A fitter sets a gauge's bus address with a screwdriver through a small hole in the lid. The rest of the time, this part closes the hole against splashes (IP54).

From the lid's outer face, on the hole's axis:
- The hole is 4.5 mm across in a wall 1.5 mm thick, with a 90° countersink opening to 5.3 mm.
- Behind the wall is a recess 5.7 mm across, widening to 6.2 mm at 2.8 mm down.
- The switch's rotor is 3.8 mm down and must not be touched.
- Marks on the lid start 4.1 mm from the axis and must stay readable.
- It goes in and comes out by hand, many times, and must not fall out when the gauge hangs upside down.
- 5 to 50 °C, baked at 70 °C.
- 3,000 a year.

Sealing and holding both come from stretch and squeeze, so the part is moulded in EPDM rubber, which takes splashes and the bake.

The stem is 4.8 mm in a 4.5 mm hole, squeezed 0.15 mm all round; that is the seal. Just behind the wall a bead of 5.1 mm snaps out into the recess and holds the plug in any position.

The stem is hollow, with a bore of about 3 mm. At the bead the rubber has 86% of the hole's area, so it can fold inward and pass. The tip tapers to 4.2 mm to find the hole. The bore widens slightly toward its open end, which frees the mould's core, and the small bead strips out.

The stem ends 3.2 mm down, 0.6 mm above the rotor. The head is 7 mm across and 1.5 mm high: enough for a fingernail, and 0.6 mm inside the marks.

CAD program (build123d, mm):

```python
"""Rubber plug."""

from build123d import *

EDGE = 0.3
PLUG_D, PLUG_H = 7, 1.5
DIAL_WALL = 1.5
STEM_D, BEAD_D, TIP_D, STEM_L, STEM_BORE = 4.8, 5.1, 4.2, 3.2, 3

stem, bead = STEM_D / 2, BEAD_D / 2
with BuildPart() as plug:
    with BuildSketch(Plane.XZ) as half:
        Polygon((0, 0), (STEM_BORE / 2 - 0.1, 0), (STEM_BORE / 2, -STEM_L), (TIP_D / 2, -STEM_L),  # hollow stem with a bead
                (bead, -DIAL_WALL - 0.4), (bead, -DIAL_WALL - 0.15), (stem, -DIAL_WALL), (stem, 0),
                (PLUG_D / 2, 0), (PLUG_D / 2, PLUG_H), (0, PLUG_H), align=None)
        fillet(half.vertices().group_by(Axis.X)[-1].sort_by(Axis.Y)[-1], EDGE)
    revolve()

result = plug.part
```
